Design the lower frame of a round robot vacuum, 352 mm across. Datum: its centre, on the floor; x right (front view), y rearward.
- Swing arms: pivots at y −56.3, z 39.9; sleeves 32 mm at x ±104, stubs 8 mm at x ±142. They swing down 28 degrees to a stop on the frame. Wheels: 66 mm, 16 wide, at x ±115, y 0; they pass through the floor.
- Roller deck: 5 mm trunnions at y −27, z 16; roller 163 long at y 23, z 19, under a hood of radius 23. The deck swings up 7 degrees to a stop.
- Battery: 135 x 38 x 38, middle y −73.5, underside z 12.5. Its socket snaps into an opening of 7 x 15 above it, at x 60. The roller motor's leads come up through one of 10 x 8 at (46, −26).
- Caster stem: 4 mm, y −130, up to z 42. Brush spindles: x ±100, y −100.
- Box: 144 wide, slides out rearward from y 59. Ahead of it: air sleeve 44 x 22 at z 29, water socket 9 mm at x −46, z 61.
- Main board: underside z 59; 2.2 screws at (±44, −60), (±44, −88), (±14, −120).
- Top housing: six 2.9 screws from below at (±92, −80), (±150, 18), (±120, 102), faces at z 60.
- Bumper: strikes at radius 162.5, at up to 0.57 m/s.
- Wheel housings: x ±102.8 to ±143.3, y −75.5 to 37.5, feet at z 18; 2.9 screws at (±122, 42), (±148, −5), (±112, −80).
- Brush drives: 2.9 screws at (±39.6, −124.4), (±117.2, −93.1), faces at z 28.5. Scanner: 2.9 screws at (±33.7, ±28.3), faces at z 58.
- Fan: inlet at y 105, z 43, in the right wall of the box's bay; 2.9 screws at (106, 86), (106, 124), faces at z 27. Pump: 2.9 screws at (−98, 75), (−98, 121); exhaust duct: one at (132, 52.5); faces at z 21. Speaker: glued on at (156, 36), z 48.
- Drop sensors: boards at z 25, middles (±42, −144), turned ±16 degrees, and (±150, −30), turned ±90; two 2.2 screws each, 25 apart. Lift switches: pegs 9.5 apart about (±90.6, −65.1), middle z 20; a fin on the arm's sleeve presses them.
- Underneath, 2.9 screws: bottom cover, which shuts the trunnions' slots, at (±60, −44), (−54.5, −15), (19.5, −15); battery door at (±77, −82). Mop plate: clips at (±116, 84) catch at z 20; water at (−84, 63.6).

It carries 3.3 kg over 15 mm steps. 60,000 yearly.

Everything needs one common reference, so I make the frame a single ABS injection moulding. The mould opens vertically; only the air and water openings ahead of the box need a slide, which comes through the open rear.

The floor is 2 mm thick, from z 11 to 13. At the front it rises as a ramp, from z 11 at radius 157 to z 19 at 162, to lead a 15 mm step under the robot; it is steep, so this is to be tested. Wells for roller and battery rise to z 54. Their walls have 0.5 degrees of draft, which costs about 0.4 mm a side over that depth, and they stiffen the floor like top-hat sections: well in bending, but little in twist, as they are open below.

The arms' sleeves and stubs lie in open saddles, so the wheel units drop in from above. Ribs in the roller's well have slots open below for the deck's trunnions. Hollow towers lift the six joint faces to z 60 and keep the screws short. A 3 mm rib at the nose meets the bumper at radius 162.5. It runs back over the rim to the caster's well at y −154, from the floor up to z 34, so that the floor and the well's roof take the load. The 2 mm rim with nothing behind it would yield at about 50 N, while 3.3 kg at 0.57 m/s bring 0.54 J; even if everything together gives by 2 mm, that is 270 N on average and about 540 N at the peak. Midway over the 21 mm from floor to roof, 540 N make 2.8 Nm. The rib with 11 mm of the well's wall, a T-section of 54 mm³, bears that at about 52 MPa; ABS stands about 65 in bending, which 670 N would reach, if everything gave by only 1.6 mm. How far it does give isn't known, so the blow is to be tested. The rib may leave a sink mark under the ramp, where it isn't seen.

The part in FreeCAD (millimetres):

```python
"""Chassis."""

import math
import FreeCAD as App
import Part
from FreeCAD import Vector

SIDES = (1, -1)  # right, left
WALL = 2
DRAFT = 1
DEEP_DRAFT = 0.5  # on tall walls
PLAY = 0.3  # between the drop sensors' boards and their tubes
LEAD_IN = 0.3
BOSS = {2.2: 5, 2.9: 6.4}  # thread-forming screws: boss, pilot and clearance diameters
PILOT = {2.2: 1.7, 2.9: 2.3}
CLEAR = {2.2: 2.5, 2.9: 3.3}
RIB = 1.5
SKIN_Z = 19
SHELF_Z = 73
BUMPER_END_Y = 4.2
BUMPER_GAP = 4.8
BUMPER_TRAVEL = 4
LIP_SCREW_R = 169
NOSE_R = LIP_SCREW_R - 2.45 - BUMPER_TRAVEL
TURRET_POST_ANGLES = (-130, -50, 50, 130)
BELLY_Z = 11
FLOOR_Z = BELLY_Z + WALL
RIM_Z = 24
WELL_X, WELL_Y, ROOF_Z = 102, (-35, 57), 54  # roller well, outside
PACK_L, PACK_W, PACK_Y = 135, 38, -73.5  # eight 18650 cells, 4S2P
PACK_Z, PACK_PAD_X, PACK_SOCKET_X = 12.5, 58, 60
BAY_X = 72.4
TOWER_Z = 60
TOWERS = [(s * x, y) for s in SIDES for x, y in ((92, -80), (150, 18), (120, 102))]
DOOR_SCREWS = [(s * 77, -82) for s in SIDES]
COVER_SCREWS = [(s * 60, -44) for s in SIDES]
LOOM_XS = (74, 97)  # the leads from the rear run between these ribs
SPEAKER_ANGLE, SPEAKER_R, SPEAKER_Z = 103, 160, 48
MAIN_Y = -86
MAIN_Z = 59
MAIN_HOLES = [(s * x, y) for s in SIDES for x, y in ((44, 26), (44, -2), (14, -34))]
DROP_Z = 25
SENSOR_HOLES = [(s * 12.5, 0) for s in SIDES]
SHADE_L, SHADE_W, SHADE_T, DIVIDER_Z = 10, 7, 1.2, 17  # the tube through which a drop sensor looks, and the wall between its two eyes
DROP_PLACES = [App.Placement(Vector(s * x, y, 0), App.Rotation(Vector(0, 0, 1), s * turn))
               for s in SIDES for x, y, turn in ((42, -144, 16), (150, -30, 90))]
SCANNER_EAR_R = 44
SCANNER_EAR_Z = 58
SWITCH_T = 6.4
SWITCH_PITCH = 9.5
SWITCH_PRESSED = 7.8
WHEEL_TRAIN = ((0.5, 12, 48), (0.6, 13, 50), (0.8, 12, 45))
BRUSH_TRAIN = ((0.5, 12, 48), (0.5, 12, 48), (0.6, 13, 39))


def shafts(train):
    """How far each shaft of a train lies from its motor."""
    return [sum(m * (a + b) / 2 for m, a, b in train[:k]) for k in range(len(train) + 1)]


def sin(angle):
    return math.sin(math.radians(angle))


def cos(angle):
    return math.cos(math.radians(angle))


def ahead(r, angle):
    """The point at r from the robot's centre, so many degrees to the right of its front."""
    return r * sin(angle), -r * cos(angle)


WHEEL_R = 33
ARM_X, ARM_L, ARM_TILT, ARM_DROP = 124, shafts(WHEEL_TRAIN)[-1], 7, 28
PIVOT_Y, PIVOT_Z = -ARM_L * cos(ARM_TILT), WHEEL_R + ARM_L * sin(ARM_TILT)
SLEEVE_R = 16
STUB_R = 4
CAM_R = 21
CAM_Y = PIVOT_Y - 1  # face of the arm's fin at the full drop
LIFT_SWITCH = (90.6, CAM_Y - SWITCH_PRESSED, 20)
POD_X, POD_Y, POD_Z = (102.8, 143.3), (-75.5, 37.5), (18, 70.5)  # wheel housing, outside
POD_EARS = [(122, 42), (148, -5), (112, -80)]
CASTER_Y = -130
CASTER_WELL_R = 22.5
CASTER_WELL_Z = 32
STEM_TOP = 42
BRUSH_X = 100
BRUSH_Y = -100
BRUSH_LINE = 22
BRUSH_L = shafts(BRUSH_TRAIN)[-1]
BRUSH_CASE_H = 17.5
BRUSH_EARS = [(-19.5, 0), (BRUSH_L + 18.5, 0)]
ROLLER_Y = 23
ROLLER_R = 19
HOOD_R = 21
DECK_PIVOT, DECK_ARMS = (-50, -3), (-60, 25)  # from the roller's axis
DECK_FLOAT = 7
STOP_SCREWS = [(x + s * 5.5, -15) for x, s in zip(DECK_ARMS, SIDES)]  # hold the bottom cover where the deck's arms land on it
AIR_W = 40
AIR_H = 18
INLET_Z = 29
BOX_X = 72
SPIGOT_X, SPIGOT_Z = -46, 61
BARB_D = 3
FAN_Y = 105
FAN_Z = 43
FAN_EARS, FAN_EAR_Z = [(106, FAN_Y + s * 19) for s in SIDES], 27
DUCT_EAR = (132, 52.5)
PUMP, PUMP_EAR, PUMP_Z = (-98, 98), 23, 21
DRIP = (-84, 63.6)
MOP_HOOK = (116, 84)
MOP_CATCH = 20
UPRIGHT = App.Placement()
ALONG_X = App.Placement(Vector(), App.Rotation(Vector(1, 1, 1), 120))  # sketch (y, z), depth x
ALONG_Y = App.Placement(Vector(), App.Rotation(Vector(1, 0, 0), 90))  # sketch (x, z), depth -y
FAR = 400


# Each sketch is a function that draws its solid from z0 up to z1, inset by a at z0 and by b at z1.


def straight(wire):
    """A sketch that takes no draft."""
    face = Part.Face(wire)
    return lambda z0, z1, a, b: face.translated(Vector(0, 0, z0)).extrude(Vector(0, 0, z1 - z0))


def poly(*corners):
    """A polygon."""
    return straight(Part.makePolygon([Vector(x, y, 0) for x, y in corners + corners[:1]]))


def rect(x0, x1, y0, y1, r=0):
    """A rectangle; r rounds its corners."""
    left, right, front, back = x0 + r, x1 - r, y0 + r, y1 - r  # centres of the corners

    def outline(z, inset):
        q = r - inset
        if not r:
            return Part.makePolygon([Vector(left - q, front - q, z), Vector(right + q, front - q, z), Vector(right + q, back + q, z),
                                     Vector(left - q, back + q, z), Vector(left - q, front - q, z)])
        up = Vector(0, 0, 1)
        return Part.Wire([
            Part.makeLine(Vector(left, front - q, z), Vector(right, front - q, z)),
            Part.makeCircle(q, Vector(right, front, z), up, 270, 360),
            Part.makeLine(Vector(right + q, front, z), Vector(right + q, back, z)),
            Part.makeCircle(q, Vector(right, back, z), up, 0, 90),
            Part.makeLine(Vector(right, back + q, z), Vector(left, back + q, z)),
            Part.makeCircle(q, Vector(left, back, z), up, 90, 180),
            Part.makeLine(Vector(left - q, back, z), Vector(left - q, front, z)),
            Part.makeCircle(q, Vector(left, front, z), up, 180, 270),
        ])

    def solid(z0, z1, a, b):
        if a == b:
            return Part.Face(outline(z0, a)).extrude(Vector(0, 0, z1 - z0))
        return Part.makeLoft([outline(z0, a), outline(z1, b)], True, True)

    return solid


def pane(w, h, x=0, y=0, r=0):
    return rect(x - w / 2, x + w / 2, y - h / 2, y + h / 2, r)


def disc(d, x=0, y=0):
    def solid(z0, z1, a, b):
        if a == b:
            return Part.makeCylinder(d / 2 - a, z1 - z0, Vector(x, y, z0))
        return Part.makeCone(d / 2 - a, d / 2 - b, z1 - z0, Vector(x, y, z0))

    return solid


def link(a, ra, b, rb):
    """Two circles and their outer tangents."""
    line, spread = math.degrees(math.atan2(b[1] - a[1], b[0] - a[0])), math.degrees(math.acos((ra - rb) / math.dist(a, b)))
    on = lambda c, r, turn: Vector(c[0] + r * cos(line + turn), c[1] + r * sin(line + turn), 0)
    return straight(Part.Wire([
        Part.makeLine(on(a, ra, -spread), on(b, rb, -spread)),
        Part.Arc(on(b, rb, -spread), on(b, rb, 0), on(b, rb, spread)).toShape(),
        Part.makeLine(on(b, rb, spread), on(a, ra, spread)),
        Part.Arc(on(a, ra, spread), on(a, ra, 180), on(a, ra, -spread)).toShape(),
    ]))


def arch(x, z, r, foot):
    """A slot with a round top about (x, z) that opens down to foot, with draft."""
    return link((x, z), r, (x, foot - r), r + (z - foot + r) * sin(DRAFT))


def prism(sketch, z0, z1, draft=DRAFT, on=UPRIGHT):
    """The sketch at z0, drawn to z1 and narrowing by the draft."""
    inset = abs(z1 - z0) * math.tan(math.radians(draft))
    (low, a), (high, b) = sorted([(z0, 0), (z1, inset)])
    return sketch(low, high, a, b).transformed(on.toMatrix())


def turned(*corners, seam=1):
    """A profile of (r, z) corners, revolved about z. The seam lies toward +y, or toward -y if seam is -1."""
    profile = Part.makePolygon([Vector(0, seam * r, z) for r, z in corners + corners[:1]])
    return Part.Face(profile).revolve(Vector(0, 0, 0), Vector(0, 0, 1), 360)


def each(items):
    return items if isinstance(items, list) else [items]


def add(solids):
    global part
    part = part.fuse(each(solids)).removeSplitter()


def remove(solids):
    global part
    part = part.cut(each(solids)).removeSplitter()


def pad(sketches, z0, z1, draft=DRAFT, on=UPRIGHT):
    add([prism(s, z0, z1, draft, on) for s in each(sketches)])


def pocket(sketches, z0, z1, draft=DRAFT, on=UPRIGHT):
    remove([prism(s, z0, z1, draft, on) for s in each(sketches)])


def holes(points, d, z0, z1):
    pocket([disc(d, *p) for p in points], z0, z1, 0)


def bosses(points, screw, root, top, depth):
    """Screw bosses from root to top, with pilot holes and their lead-in."""
    down = math.copysign(1, root - top)
    pad([disc(BOSS[screw], *p) for p in points], top, root, -DEEP_DRAFT)
    pilots(points, screw, top, top + down * depth)


def bores(points, d, mouth, floor, draft=0):
    """Holes with a lead-in chamfer at the mouth."""
    pocket([disc(d, *p) for p in points], mouth, floor, draft)
    pocket([disc(d + 2 * LEAD_IN, *p) for p in points], mouth, mouth + math.copysign(LEAD_IN, floor - mouth), 45)


def pilots(points, screw, mouth, floor):
    bores(points, PILOT[screw], mouth, floor, 0.6)


def mirrored(points, side):
    return [(side * x, y) for x, y in points]


def spot(place, x, y=0):
    """Where a point of a placed piece lies in plan."""
    p = place.multVec(Vector(x, y, 0))
    return p.x, p.y


def shifted(points, by):
    return [(x + by[0], y + by[1]) for x, y in points]


def brush_frame(side):
    """x from the motor to the spindle, on the chassis floor."""
    turn = App.Rotation(Vector(0, 0, 1), 90 - side * (90 - BRUSH_LINE))
    return App.Placement(Vector(side * BRUSH_X, BRUSH_Y, FLOOR_Z), turn) * App.Placement(Vector(-BRUSH_L, 0, 0), App.Rotation())


def switch_pegs(x, y):
    return [(x + s * SWITCH_PITCH / 2, y) for s in SIDES]


def throat_outline(grow=0.0):
    return pane(AIR_W + 2 * grow, AIR_H + 2 * grow, 0, INLET_Z, 1 + grow)


def deck_bearing_xs():
    """Middles of the two ribs that carry the deck's trunnions."""
    return DECK_ARMS[0] - 2.7, DECK_ARMS[1] + 2.7


def bay_limit():
    return turned((0, BELLY_Z), (171, BELLY_Z), (171.2, RIM_Z), (167.9, SHELF_Z), (0, SHELF_Z), seam=-1)


step = BUMPER_END_Y + BUMPER_GAP + 0.6
pack = lambda grow: pane(PACK_L + 2 + 2 * grow, PACK_W + 1.4 + 2 * grow, 0, PACK_Y, 1 + grow)
pivot_y, pivot_z = ROLLER_Y + DECK_PIVOT[0], ROLLER_R + DECK_PIVOT[1]

part = turned((0, BELLY_Z), (157, BELLY_Z), (161.9, SKIN_Z), (162, RIM_Z), (0, RIM_Z))  # its ramp leads a step's edge under the robot
add(turned((0, BELLY_Z), (160, BELLY_Z), (171.1, 21), (171.2, RIM_Z), (0, RIM_Z), seam=-1).common(prism(rect(-FAR, FAR, step, FAR), RIM_Z, BELLY_Z)))
remove(turned((0, FLOOR_Z), (155.9, FLOOR_Z), (159.9, SKIN_Z + 0.6), (160, RIM_Z), (0, RIM_Z)))
remove(turned((0, FLOOR_Z), (159.2, FLOOR_Z), (169.1, 21.9), (169.2, RIM_Z), (0, RIM_Z), seam=-1).common(prism(rect(-FAR, FAR, step + WALL, FAR), RIM_Z, FLOOR_Z)))
pad(rect(-1.5, 1.5, -NOSE_R, -160.5), RIM_Z, SKIN_Z)  # where the bumper strikes the nose
back, roof = CASTER_Y - CASTER_WELL_R - WALL / 2, CASTER_WELL_Z + WALL
rib = prism(poly((back, FLOOR_Z - 1), (-156, FLOOR_Z - 1), (-161.7, 20), (-161.5, roof), (back, roof)), -3, 3, 0, ALONG_X)
add(rib.common(prism(pane(3, FAR), BELLY_Z, STEM_TOP, DEEP_DRAFT)))  # carries the blow to the floor and the caster's well

# bay for the box
add(prism(rect(-BAY_X - 2.5, BAY_X + 2.5, WELL_Y[1] - 2.3, FAR), BELLY_Z, SHELF_Z, DEEP_DRAFT).common(bay_limit()))
pocket(rect(-BAY_X, BAY_X, WELL_Y[1], FAR), FLOOR_Z, SHELF_Z, -DEEP_DRAFT)
pocket(link((FAN_Y, FAN_Z), 21, (FAN_Y, 90), 22), 70, 80, 0, ALONG_X)
pad(poly((-BAY_X - 1, 70), (-BOX_X - 0.1, 74), (-BOX_X - 0.1, 136), (-BAY_X - 1, 140)), FLOOR_Z, FLOOR_Z + 3, 0)  # rail that holds the box against the fan's gasket

# wells for roller, pack and caster
pad(rect(-WELL_X, WELL_X, *WELL_Y, 3), FLOOR_Z, ROOF_Z, DEEP_DRAFT)
pad(pack(WALL), FLOOR_Z, ROOF_Z, DEEP_DRAFT)
pad(disc(2 * CASTER_WELL_R + 2 * WALL, 0, CASTER_Y), FLOOR_Z, CASTER_WELL_Z + WALL)
pad(disc(8.4, 0, CASTER_Y), CASTER_WELL_Z, STEM_TOP)
for side in SIDES:  # curbs and saddles for the wheel modules
    xs = lambda a, b: sorted((side * a, side * b))
    pad(rect(*xs(WELL_X - 1, POD_X[1]), *POD_Y, 4), FLOOR_Z - 1, POD_Z[0])
    pocket(rect(*xs(POD_X[0] + WALL, POD_X[1] - WALL), POD_Y[0] + WALL, POD_Y[1] - WALL, 2), POD_Z[0], FLOOR_Z)
    pocket(rect(*xs(ARM_X, POD_X[1] + 0.1), POD_Y[0] - 0.1, PIVOT_Y, 4), POD_Z[0], RIM_Z, -DRAFT)
    pocket(rect(*xs(POD_X[0] + WALL + 0.2, POD_X[1] - WALL - 0.2), -59, POD_Y[1] - WALL - 0.2, 2), FLOOR_Z, BELLY_Z, 0)
    inner = prism(rect(*xs(POD_X[0] + 0.1, POD_X[0] + WALL), PIVOT_Y - 15.8, PIVOT_Y + 15.8), POD_Z[0], PIVOT_Z - 8)
    inner = inner.cut(prism(disc(2 * SLEEVE_R + 0.1, PIVOT_Y, PIVOT_Z), -FAR, FAR, 0, ALONG_X))
    inner = inner.cut(prism(rect(-FAR, FAR, CAM_Y, PIVOT_Y + CAM_R * sin(ARM_DROP) + 1.8), POD_Z[0], PIVOT_Z, -DEEP_DRAFT))
    outer = prism(rect(*xs(POD_X[1] - WALL, POD_X[1] - 0.1), PIVOT_Y - STUB_R, PIVOT_Y + STUB_R), POD_Z[0], PIVOT_Z - 3, DEEP_DRAFT)
    outer = outer.cut(prism(disc(2 * STUB_R + 0.3, PIVOT_Y, PIVOT_Z), -FAR, FAR, 0, ALONG_X))
    add(inner.Solids + outer.Solids)
    bosses(mirrored(POD_EARS, side), 2.9, FLOOR_Z - 1, POD_Z[0], POD_Z[0] - BELLY_Z)
    x, y, z = LIFT_SWITCH
    pad([disc(4.4, *p) for p in switch_pegs(side * x, y)], FLOOR_Z, z - SWITCH_T / 2)
    pad([disc(2.2, *p) for p in switch_pegs(side * x, y)], FLOOR_Z, z + SWITCH_T / 2, 0)
    bosses([spot(brush_frame(side), *p) for p in BRUSH_EARS], 2.9, FLOOR_Z, FLOOR_Z + BRUSH_CASE_H - WALL, 15)
pocket(rect(WALL - WELL_X, WELL_X - WALL, WELL_Y[0] + WALL, WELL_Y[1] - WALL, 1), BELLY_Z, ROOF_Z - WALL, DEEP_DRAFT)
pocket(pack(0), BELLY_Z, ROOF_Z - WALL, DEEP_DRAFT)
pad([pane(RIB, 16, x, PACK_Y) for x in (-PACK_PAD_X, 0)], ROOF_Z - 1, PACK_Z + PACK_W, 0)
pocket(disc(2 * CASTER_WELL_R, 0, CASTER_Y), BELLY_Z, CASTER_WELL_Z)
bores([(0, CASTER_Y)], 4.2, STEM_TOP, CASTER_WELL_Z)
pad([rect(x - 1.2, x + 1.2, WELL_Y[0] + 1, pivot_y + 5.5) for x in deck_bearing_xs()], ROOF_Z - 1, BELLY_Z, DEEP_DRAFT)
pocket(arch(pivot_y, pivot_z, 2.7, BELLY_Z), DECK_ARMS[0] - 5, DECK_ARMS[1] + 5, 0, ALONG_X)
lifted = pivot_z - DECK_PIVOT[0] * sin(DECK_FLOAT) - DECK_PIVOT[1] * cos(DECK_FLOAT) + HOOD_R + WALL
pad(pane(1.6, 16, -40, ROLLER_Y), ROOF_Z - 1, lifted)  # the deck's upper stop
pocket([throat_outline(WALL), disc(9, SPIGOT_X, SPIGOT_Z)], -WELL_Y[1] + 3, -WELL_Y[1] - 1, 0, ALONG_Y)

# towers and bosses
pad([disc(10.8, *p) for p in TOWERS], FLOOR_Z - 1, TOWER_Z, DEEP_DRAFT)
pocket([disc(7.4, *p) for p in TOWERS], BELLY_Z, TOWER_Z - WALL, DEEP_DRAFT)
holes(TOWERS, CLEAR[2.9], TOWER_Z - WALL, TOWER_Z)
main = shifted(MAIN_HOLES, (0, MAIN_Y))
tall = [p for p in main if p[1] < PACK_Y - PACK_W]
bosses([p for p in main if p not in tall], 2.2, ROOF_Z, MAIN_Z, 6)
bosses(tall, 2.2, CASTER_WELL_Z + 1, MAIN_Z, 6)
pocket([disc(2.8, *p) for p in tall], CASTER_WELL_Z, MAIN_Z - 7.5, DEEP_DRAFT)
bosses([ahead(SCANNER_EAR_R, a) for a in TURRET_POST_ANGLES], 2.9, ROOF_Z, SCANNER_EAR_Z, 6)
bosses([spot(place, *p) for place in DROP_PLACES for p in SENSOR_HOLES], 2.2, FLOOR_Z - 1, DROP_Z, 11)
for place in DROP_PLACES:
    pad(pane(SHADE_L + 2 * SHADE_T, SHADE_W + 2 * SHADE_T, r=1.5), DROP_Z - PLAY, FLOOR_Z - 1, -DEEP_DRAFT, place)
    pocket(pane(SHADE_L, SHADE_W, r=0.5), DROP_Z - PLAY, BELLY_Z, -DEEP_DRAFT, place)
    pad(pane(SHADE_T, SHADE_W + SHADE_T), DROP_Z - PLAY, DIVIDER_Z, DEEP_DRAFT, place)
pad([pane(RIB, 16, s * x) for s in SIDES for x in LOOM_XS], ROOF_Z, ROOF_Z + 16, DEEP_DRAFT)
tray = turned((0, FLOOR_Z - 1), (159.6, FLOOR_Z - 1), (170, 21.4), (170, FAN_EAR_Z), (0, FAN_EAR_Z))
add([prism(disc(BOSS[2.9], *p), FAN_EAR_Z, BELLY_Z, -DEEP_DRAFT).common(tray) for p in FAN_EARS])
pilots(FAN_EARS, 2.9, FAN_EAR_Z, FAN_EAR_Z - 8.4)
bosses([DUCT_EAR] + [(PUMP[0], PUMP[1] + s * PUMP_EAR) for s in SIDES], 2.9, FLOOR_Z, PUMP_Z, 8.4)
pad([disc(BOSS[2.9], *p) for p in DOOR_SCREWS + COVER_SCREWS], FLOOR_Z, FLOOR_Z + 7.5)
pad([disc(BOSS[2.9], *p) for p in STOP_SCREWS], BELLY_Z, ROOF_Z - 1, -DEEP_DRAFT)
pocket([disc(4, *p) for p in STOP_SCREWS], ROOF_Z, FLOOR_Z + 8, DEEP_DRAFT)
pilots(DOOR_SCREWS + COVER_SCREWS + STOP_SCREWS, 2.9, BELLY_Z, FLOOR_Z + 6.2)
speaker = App.Placement(Vector(), App.Rotation(Vector(0, 0, 1), SPEAKER_ANGLE))
pad(pane(16, 2.4, 0, -SPEAKER_R + 0.9), FLOOR_Z - 1, SPEAKER_Z + 10, DEEP_DRAFT, speaker)

# ways for spindles, water, mop clips and leads
holes([(s * BRUSH_X, BRUSH_Y) for s in SIDES], 10.8, BELLY_Z, FLOOR_Z)
pad(disc(BARB_D + 0.3, *DRIP), FLOOR_Z, FLOOR_Z + 8, 1.5)
holes([DRIP], 1.2, BELLY_Z, FLOOR_Z + 8)
pocket([pane(3, 8.6, s * (MOP_HOOK[0] - 0.7), MOP_HOOK[1]) for s in SIDES], BELLY_Z, FLOOR_Z, 0)
pad([pane(WALL, 10, s * (MOP_HOOK[0] + 1.8), MOP_HOOK[1]) for s in SIDES], FLOOR_Z, MOP_CATCH)
pocket([pane(10, 8, 46, -26, 2), pane(7, 15, PACK_SOCKET_X, PACK_Y)], ROOF_Z - WALL, ROOF_Z, 0)

result = part
Part.show(result)
```
